- Lid of a 65 × 30 servo; holds the gear shafts' upper ends and hangs the servo in its bracket. Datum: middle of the case's base, z up.
- Deck below: edge 62.8 × 27.8, z 29 to 30.3, locates the lid; 0.8 gasket, squeezed to 0.6.
- Seats (x, y; diameter; z): 10.8, 4.1; 3.2; 45.3–47. 8.8, −5; pin 2; 44.2–47. −0.2, −5.6; 4; 44.5–48. −5.9, 3.8; 5; 42.3–46.3.
- Output (−19.5, 0): bearing 12 × 3.5 from z 43.3, O-ring 8 × 1, shaft 8; horn from z 49.5.
- Wheels, same order: 13, 14.7, 14.5, 17.6, 21.9 across; tops 41.9, 44.1, 41.9, 39.3, 35.5.
- Motor hood (18.2, 0): 26.8, to z 38.5, cut off at x 25.2 (25.7 at its foot); past that the bare motor, 24.4, to z 36.8.
- Screws: 2.5 from below, ±29.2, ±11.7, to z 38; 2.2 × 18 from above, (−9.5, −11.5), (3.8, 11.5), into 4.4 posts, z 35.
- Bracket: M5, 75 × 17, z 31.
- Label 15.6 × 19.6.
- 1.5 kN at bearing; IP67; 70 °C; 30,000 yearly.

The lid must be stiff, tight and full of detail, and 30,000 a year pays for a mould, so I take PA6 with 30% glass. It parts at the tabs' underside, z 31, with 0.75° of draft. Walls are 2 mm and the roof 1.8.

Moulding alone won't place the shafts. The rebate, 0.01 mm a side over the deck's edge, is milled in one holding with all the seats.

The bearing's load goes into a 17 mm boss under a conical tower. A 5 mm web ties it to the boss at (−5.9, 3.8), two stays tie that one to the wall, and two gussets stand beside the bearing. The tower stops at z 49, half a millimetre under the horn. One bush seat reaches z 48, level with the roof, so a round pad covers it with 1 mm.

The crown swells round the two upper screws, whose heads sink to z 46.5 on O-rings. The mounting slots are 5.5 across and open outward, and a rib stiffens each tab.

CAD program (FreeCAD, mm):

```python
"""Top cover."""

import math
import FreeCAD as App
import Part
from FreeCAD import Vector


class Ring:
    def __init__(self, cord, seat_d, depth):
        self.cord, self.seat_d, self.depth = cord, seat_d, depth


class Mesh:
    def __init__(self, module, pinion, teeth, shift, pinion_d, wheel_d, z0, z1):
        self.module, self.pinion, self.teeth, self.shift = module, pinion, teeth, shift
        self.pinion_d, self.wheel_d, self.z0, self.z1 = pinion_d, wheel_d, z0, z1


class Bush:
    def __init__(self, bore, d, length, flange_d=0, flange_h=0):
        self.bore, self.d, self.length = bore, d, length
        self.flange_d, self.flange_h = flange_d, flange_h


class Bearing:
    def __init__(self, name, bore, d, width, ring_d, z):
        self.name, self.bore, self.d = name, bore, d
        self.width, self.ring_d, self.z = width, ring_d, z


LENGTH, WIDTH, HEIGHT, CORNER = 65, 30, 48, 3
DRAFT = 0.75
WALL, ROOF = 2, 1.8
LEAD_IN, EDGE_R = 0.3, 0.35
CASE_Z1 = 29
CASE_SCREW_X, CASE_SCREW_Y = 29.2, 11.7
CASE_SCREWS = [(i * CASE_SCREW_X, j * CASE_SCREW_Y) for i in (-1, 1) for j in (-1, 1)]
CASE_SCREW_L = 35
CASE_SCREW_PILOT = 2
TOP_SCREWS = [(-9.5, -11.5), (3.8, 11.5)]
TOP_SCREW_Z = 46.5
TOP_SCREW_HOLE = 2.4
GASKET_CORD, GASKET_GAP, GASKET_INSET = 0.8, 0.6, 0.7
SEAM_INSET = GASKET_INSET + GASKET_CORD / 2  # the deck's edge, round which the gasket is stretched
TOP_RING = Ring(0.5, 3.4, 0.39)
SHAFT_RING_SEAT_D = 9.6
SHAFT_RING_SEAT_H = 1.3
MESHES = [
    Mesh(0.3, 14, 42, 0.3, 4.95, 13, 40.4, 41.9),
    Mesh(0.3, 14, 48, 0.25, 4.9, 14.7, 42.3, 44.1),
    Mesh(0.4, 10, 35, 0.4, 5, 14.45, 39.7, 41.9),
    Mesh(0.5, 10, 34, 0.4, 6.25, 17.6, 35.9, 39.3),
    Mesh(0.6, 12, 35, 0.3, 8.7, 21.85, 30.5, 35.5),
]
END_PLAY = 0.1
THRUST_Z1 = {1: 44.6, 2: MESHES[1].z1, 3: 44.4, 4: 42.2}  # each gear's upper thrust face
JOURNAL_D = {1: (2, 2), 2: (2, 2), 3: (2.5, 2.5), 4: (4, 3)}
PIN_SEAT_Z = 47  # the floor of the cover's seats for gears 1 and 2
SMALL_BUSH = Bush(JOURNAL_D[3][0], 4, 3.5)
LARGE_BUSH = Bush(JOURNAL_D[4][1], 5, 4)
FLANGED_BUSH = Bush(JOURNAL_D[1][0], 3.2, 2.2, 4.4, 0.6)  # its flange is the gear's thrust face
COVER_BUSHES = {1: FLANGED_BUSH, 3: SMALL_BUSH, 4: LARGE_BUSH}


def centre_distance(mesh):
    return mesh.module * (mesh.pinion + mesh.teeth) / 2


def polar(origin, distance, angle):
    return origin[0] + distance * math.cos(math.radians(angle)), origin[1] + distance * math.sin(math.radians(angle))


OUTPUT = (-19.5, 0)
HEADING = {4: 15.5, 3: -58.5, 2: 4, 1: 77.5}
AXIS = {5: OUTPUT}
for n in (4, 3, 2, 1):
    AXIS[n] = polar(AXIS[n + 1], centre_distance(MESHES[n]), HEADING[n])
HEADING[0] = -math.degrees(math.asin(AXIS[1][1] / centre_distance(MESHES[0])))
MOTOR = AXIS[0] = polar(AXIS[1], centre_distance(MESHES[0]), HEADING[0])
UPPER = Bearing("ball bearing MR128ZZ 8x12x3.5", 8, 12, 3.5, 9, 43.3)
NYLON_PRESS = 0.02
MOTOR_D = 24.4
MOTOR_Z = 36.8
RIM_Z = CASE_Z1 + GASKET_GAP
PILOT_PLAY = 0.01
POST_PLAY = 0.12
TAB_LENGTH, TAB_Z0, TAB_Z1, TAB_CORNER = 82, 31, 35, 1.5
SLOT_X, SLOT_Y, SLOT_D, SLOT_MOUTH, SLOT_LIP_R = 75, 17, 5.5, 3, 0.4  # the mounting pattern of 1/5-scale servos
TAB_RIB_W, TAB_RIB = 2, [(32, 34), (40.2, 34), (40.2, 35.4), (33.2, 37.6), (32, 37.6)]
SHOULDER = [(-32.5, 41.3), (-23, 46.5), (-8, 46.5), (32.5, 40)]
BEVEL = [(-32.5, 42.9), (-23.4, HEIGHT), (32.5, HEIGHT)]
CROWN_Z0, CROWN_CORNER, RIDGE_R = 39.5, 1.5, 3
CROWN_FOOT, CROWN_TOP = (-31.4, 28.2, 26.9), (-31.25, 25.9, 26.6)  # from x, to x, width
TOWER_Z0, TOWER_Z1, TOWER_FOOT_D, TOWER_TOP_D, TOWER_HOLE = 43.5, 49, 22.8, 17, 8.4
PAD_D = 6.2
TOP_BOSS_D, TOP_BOSS_BLEND, TOP_BOSS_Z, TOP_BOSS_INNER_D, TOP_HEAD_ROOM = 6.2, 1, 42.5, 4.8, 4.4
LABEL_X = 15
LABEL_SIZE = (16, 20)
LABEL_RECESS = 0.2
LABEL_CORNER = 0.6
DIMPLE_X, DIMPLE_D, DIMPLE_DEPTH = 9.5, 3.6, 0.6
CORNER_BOSS_D, BEARING_BOSS_D = 5.4, 17
COVER_BOSS_D, WEB_W = {1: 5.4, 2: 4.4, 3: 7.6, 4: 9.4}, 5
STAY_T, STAY_ANGLES = 1.4, (55, 110)  # from gear 4's boss to the wall
GUSSET_ANGLE, GUSSET_T, GUSSET_R, GUSSET_Z = 68, 1.3, (7.2, 15), 37.5
GEAR_ROOM = 0.3
DECK_Z = 30.3
HOOD_D = 26.8
HOOD_Z = 38.5
HOOD_END = 25.2
SCREW_POST_D, SCREW_POST_Z = 4.4, 35
FOOT_H = 3


def post(places, d, z0, z1, draft=DRAFT):
    """Round bosses or cores, d across at z0, that narrow toward z1 by the draft."""
    height = abs(z1 - z0)
    r0, r1 = d / 2, d / 2 - height * math.tan(math.radians(draft))
    solids = []
    for x, y in places:
        base = Vector(x, y, min(z0, z1))
        if draft:
            low, high = (r0, r1) if z1 > z0 else (r1, r0)
            solids.append(Part.makeCone(low, high, height, base))
        else:
            solids.append(Part.makeCylinder(r0, height, base))
    return Part.makeCompound(solids)


def bore(part, places, d, z0, z1, lead_in=0.0):
    """Plain holes from their mouth at z0 to z1."""
    part = part.cut(post(places, d, z0, z1, 0))
    if lead_in:
        part = part.cut(post(places, d + 2 * lead_in, z0, z0 + math.copysign(lead_in, z1 - z0), 45))
    return part


def draw_in(height):
    """How far the draft draws a wall in over a height."""
    return height * math.tan(math.radians(DRAFT))


def closed_wire(runs):
    """Runs of points, joined by straight lines; a run of 3, 5, 7... points is a chain of arcs."""
    edges = []
    for run, following in zip(runs, runs[1:] + runs[:1]):
        edges += [Part.Arc(*run[i:i + 3]).toShape() for i in range(0, len(run) - 2, 2)]
        edges.append(Part.LineSegment(run[-1], following[0]).toShape())
    return Part.Wire(edges)


def corner(before, at, after, r):
    """Start, middle and end of the arc that rounds a corner."""
    a, b = (before - at).normalize(), (after - at).normalize()
    half = a.getAngle(b) / 2
    reach = r / math.tan(half)
    return [at + a * reach, at + (a + b).normalize() * (r / math.sin(half) - r), at + b * reach]


def blended_arc(centre, middle, r, ends):
    """An arc through middle with a blend of radius r at each end, given by the blend's centre and its foot on the line."""
    blends = []
    for hub, foot in ends:
        a, b = (foot - hub).normalize(), (centre - hub).normalize()
        blends.append([foot, hub + (a + b).normalize() * r, hub + b * r])
    return blends[0] + [middle] + blends[1][::-1]


def rounded_rectangle(z, x0, x1, width, r):
    """The four corners of a rectangle that is centred on the x axis."""
    y = width / 2
    points = [Vector(x0, -y, z), Vector(x1, -y, z), Vector(x1, y, z), Vector(x0, y, z)]
    return [corner(points[i - 1], points[i], points[(i + 1) % 4], r) for i in range(4)]


def prism(wire, height):
    return Part.Face(wire).extrude(Vector(0, 0, height))


def loft(bottom, top):
    return Part.makeLoft([bottom, top], True, True)


def case_outline(z, inset=0.0):
    return closed_wire(rounded_rectangle(z, inset - LENGTH / 2, LENGTH / 2 - inset, WIDTH - 2 * inset, CORNER - inset))


def crown_outline(z, sizes, inset=0.0, boss_d=0.0):
    x0, x1, width = sizes
    runs = rounded_rectangle(z, x0 + inset, x1 - inset, width - 2 * inset, CROWN_CORNER - inset / 2)
    if boss_d:
        bosses = []
        for x, y in TOP_SCREWS:
            side = math.copysign(1, y)
            hub_y = width / 2 + TOP_BOSS_BLEND
            reach = math.sqrt((boss_d / 2 + TOP_BOSS_BLEND) ** 2 - (hub_y - abs(y)) ** 2)
            ends = [(Vector(x + dx, side * hub_y, z), Vector(x + dx, side * width / 2, z)) for dx in (side * reach, -side * reach)]
            bosses.append(blended_arc(Vector(x, y, z), Vector(x, y + side * boss_d / 2, z), TOP_BOSS_BLEND, ends))
        runs = [runs[0], bosses[0], runs[1], runs[2], bosses[1], runs[3]]
    return closed_wire(runs)


def above(line, drop=0.0):
    """All that lies over a roof line, lowered by drop."""
    points = [Vector(x, -WIDTH, z - drop) for x, z in line]
    runs = [[points[0]]]
    for i in range(1, len(points) - 1):
        runs.append(corner(points[i - 1], points[i], points[i + 1], RIDGE_R - drop))
    runs += [[points[-1]], [Vector(line[-1][0], -WIDTH, HEIGHT + 5)], [Vector(line[0][0], -WIDTH, HEIGHT + 5)]]
    return Part.Face(closed_wire(runs)).extrude(Vector(0, 2 * WIDTH, 0))


def looks_up(face):
    u0, u1, v0, v1 = face.ParameterRange
    return face.normalAt((u0 + u1) / 2, (v0 + v1) / 2).z > 0.5


def roof_edges(part):
    """The edges between the faces that look up and the walls."""
    edges = [edge for face in part.Faces if looks_up(face) for edge in face.Edges]
    return [edge for edge in edges if sum(edge.isSame(other) for other in edges) == 1]


def rib(z, a, b, thickness, inset=0.0):
    """The plan of a straight rib from place to place."""
    start, end = Vector(a[0], a[1], z), Vector(b[0], b[1], z)
    along = (end - start).normalize()
    across = Vector(-along.y, along.x, 0) * (thickness / 2 - inset)
    start, end = start + along * inset, end - along * inset
    return Part.makePolygon([start - across, end - across, end + across, start + across, start - across])


def cover_seat_z(n):
    """The face of the cover's boss over gear n."""
    return THRUST_Z1[n] + END_PLAY + (COVER_BUSHES[n].flange_h if n in COVER_BUSHES else 0)


def cover_seats():
    """Place, diameter, mouth and floor of each shaft's seat."""
    floors = {1: PIN_SEAT_Z, 2: PIN_SEAT_Z}
    for n in (3, 4):
        floors[n] = cover_seat_z(n) + COVER_BUSHES[n].length
    gears = [(AXIS[n], COVER_BUSHES[n].d if n in COVER_BUSHES else JOURNAL_D[n][1], cover_seat_z(n), floor) for n, floor in floors.items()]
    return [*gears, (OUTPUT, UPPER.d - NYLON_PRESS, UPPER.z, UPPER.z + UPPER.width + END_PLAY)]


def tab_slots(z, side, inset):
    """The two open slots of the tab on one side."""
    x, edge = SLOT_X / 2, TAB_LENGTH / 2 - inset
    r, mouth, lip = SLOT_D / 2 + inset, SLOT_MOUTH / 2 + inset, SLOT_LIP_R - inset
    reach = math.sqrt((r + lip) ** 2 - (mouth + lip) ** 2)
    runs = []
    for y in (-SLOT_Y / 2, SLOT_Y / 2):
        def at(px, dy):
            return Vector(side * px, side * (y + dy), z)

        ends = [(at(x + reach, j * (mouth + lip)), at(x + reach, j * mouth)) for j in (-1, 1)]
        runs.append(corner(at(edge, -mouth - 1), at(edge, -mouth), at(x, -mouth), lip))
        runs.append(blended_arc(at(x, 0), at(x - r, 0), lip, ends))
        runs.append(corner(at(x, mouth), at(edge, mouth), at(edge, mouth + 1), lip))
    return runs


def tab_outline(z):
    """Both tabs, drawn in by the draft."""
    inset = draw_in(z - TAB_Z0)
    runs = rounded_rectangle(z, inset - TAB_LENGTH / 2, TAB_LENGTH / 2 - inset, WIDTH - 2 * inset, TAB_CORNER - inset)
    return closed_wire(runs[:2] + tab_slots(z, 1, inset) + runs[2:] + tab_slots(z, -1, inset))


ceiling = HEIGHT - ROOF

# Skirt with its sloping shoulder, and the narrower crown on it, which swells round the top screws
cover = loft(case_outline(TAB_Z0), case_outline(HEIGHT, draw_in(HEIGHT - TAB_Z0)))
cover = cover.cut(above(SHOULDER)).removeSplitter()
cover = cover.makeFillet(EDGE_R, roof_edges(cover))
crown = loft(crown_outline(CROWN_Z0, CROWN_FOOT, boss_d=TOP_BOSS_D + 0.3), crown_outline(HEIGHT, CROWN_TOP, boss_d=TOP_BOSS_D))
crown = crown.cut(above(BEVEL)).removeSplitter()
crown = crown.makeFillet(EDGE_R, roof_edges(crown))
cover = cover.fuse(crown).removeSplitter()
cover = cover.fuse(prism(case_outline(RIM_Z), TAB_Z0 - RIM_Z)).removeSplitter()

# Bearing tower, and the pad over gear 3
cover = cover.fuse(Part.makeCone(TOWER_FOOT_D / 2, TOWER_TOP_D / 2, TOWER_Z1 - TOWER_Z0, Vector(*OUTPUT, TOWER_Z0))).removeSplitter()
cover = cover.fuse(post([AXIS[3]], PAD_D, HEIGHT, TOWER_Z1, 5)).removeSplitter()
cover = cover.makeFillet(EDGE_R, [edge for edge in cover.Edges if edge.CenterOfMass.z > TOWER_Z1 - 0.001])

# Mounting tabs with open slots and a rib each
cover = cover.fuse(loft(tab_outline(TAB_Z0), tab_outline(TAB_Z1))).removeSplitter()
for side in (-1, 1):
    points = [Vector(side * x, -TAB_RIB_W / 2, z) for x, z in TAB_RIB]
    tab_rib = Part.Face(Part.makePolygon(points + points[:1])).extrude(Vector(0, TAB_RIB_W, 0))
    cover = cover.fuse(tab_rib).removeSplitter()

# The gear room
room = loft(case_outline(DECK_Z, WALL), case_outline(ceiling, WALL + draw_in(ceiling - DECK_Z)))
room = room.cut(above(SHOULDER, ROOF))
room = room.fuse(loft(crown_outline(CROWN_Z0 - ROOF, CROWN_FOOT, ROOF), crown_outline(ceiling, CROWN_TOP, ROOF))).removeSplitter()
room = room.cut(above(BEVEL, WALL))
hood = post([MOTOR], HOOD_D + 0.5, DECK_Z, HOOD_Z + GEAR_ROOM)
hood = hood.common(Part.makeBox(LENGTH, 2 * WIDTH, HEIGHT, Vector(HOOD_END + 1.5 - LENGTH, -WIDTH, 0)))
for space in (
    post([OUTPUT], MESHES[4].wheel_d + 1, DECK_Z, MESHES[4].z1 + GEAR_ROOM),
    post([AXIS[2]], MESHES[1].wheel_d + 0.9, DECK_Z, MESHES[1].z1 + GEAR_ROOM),
    post([AXIS[3]], MESHES[2].wheel_d + 0.9, DECK_Z, MESHES[2].z1 + GEAR_ROOM),
    post(TOP_SCREWS, SCREW_POST_D + 2 * POST_PLAY, DECK_Z, SCREW_POST_Z + GEAR_ROOM),
    post([MOTOR], MOTOR_D + 0.8, DECK_Z, MOTOR_Z + GEAR_ROOM),
    hood,
):
    room = room.fuse(space).removeSplitter()

# Bosses and gussets hang into it from the roof. The top screws' bosses are short: the wall beside them takes the clamping force
room = room.cut(post(CASE_SCREWS, CORNER_BOSS_D + 0.4, ceiling, DECK_Z))
room = room.cut(post([OUTPUT], BEARING_BOSS_D, ceiling, UPPER.z))
room = room.cut(post(TOP_SCREWS, TOP_BOSS_INNER_D, ceiling, TOP_BOSS_Z))
room = room.cut(post(TOP_SCREWS, TOP_BOSS_INNER_D + 2, ceiling, ceiling - 1.1, 45))
for n, d in COVER_BOSS_D.items():
    room = room.cut(post([AXIS[n]], d, ceiling, cover_seat_z(n)))
room = room.cut(prism(rib(UPPER.z + 0.3, OUTPUT, AXIS[4], WEB_W), ceiling - UPPER.z - 0.3))
for angle in STAY_ANGLES:
    room = room.cut(prism(rib(UPPER.z, AXIS[4], polar(AXIS[4], WIDTH / 2, angle), STAY_T), ceiling - UPPER.z))
for angle in (-GUSSET_ANGLE, GUSSET_ANGLE):
    a, b = polar(OUTPUT, GUSSET_R[0], angle), polar(OUTPUT, GUSSET_R[1], angle)
    gusset = loft(rib(GUSSET_Z, a, b, GUSSET_T, draw_in(ceiling - GUSSET_Z)), rib(ceiling, a, b, GUSSET_T))
    gusset = gusset.cut(post([OUTPUT], 2 * (GUSSET_R[0] + UPPER.z - GUSSET_Z), GUSSET_Z, UPPER.z + 0.3, 45))
    room = room.cut(gusset)
cover = cover.cut(room.removeSplitter()).removeSplitter()

# Rebate for the deck, seats and holes
cover = cover.cut(prism(case_outline(RIM_Z, SEAM_INSET - PILOT_PLAY), DECK_Z - RIM_Z))
cover = bore(cover, CASE_SCREWS, CASE_SCREW_PILOT, DECK_Z, FOOT_H + CASE_SCREW_L + 0.6, LEAD_IN)
cover = cover.cut(post(CASE_SCREWS[:2], CASE_SCREW_PILOT - 0.1, DECK_Z, SHOULDER[0][1] - 0.3))  # cores out the taller corners
shoulder = UPPER.z + UPPER.width + END_PLAY
for at, d, mouth, floor in cover_seats():
    cover = bore(cover, [at], d, mouth, floor, LEAD_IN)
cover = bore(cover, [OUTPUT], SHAFT_RING_SEAT_D, shoulder, shoulder + SHAFT_RING_SEAT_H, 0.15)
cover = bore(cover, [OUTPUT], TOWER_HOLE, shoulder, TOWER_Z1)
cover = bore(cover, TOP_SCREWS, TOP_HEAD_ROOM, HEIGHT, TOP_SCREW_Z)
cover = bore(cover, TOP_SCREWS, TOP_RING.seat_d, TOP_SCREW_Z, TOP_SCREW_Z - TOP_RING.depth)
cover = bore(cover, TOP_SCREWS, TOP_SCREW_HOLE, TOP_SCREW_Z, TOP_BOSS_Z)
label = closed_wire(rounded_rectangle(HEIGHT - LABEL_RECESS, LABEL_X - LABEL_SIZE[0] / 2, LABEL_X + LABEL_SIZE[0] / 2, LABEL_SIZE[1], LABEL_CORNER))
cover = cover.cut(prism(label, LABEL_RECESS))
cover = cover.cut(post([(DIMPLE_X, 0)], DIMPLE_D, HEIGHT - LABEL_RECESS, HEIGHT - LABEL_RECESS - DIMPLE_DEPTH, 55))

result = cover.removeSplitter()
Part.show(result)
```
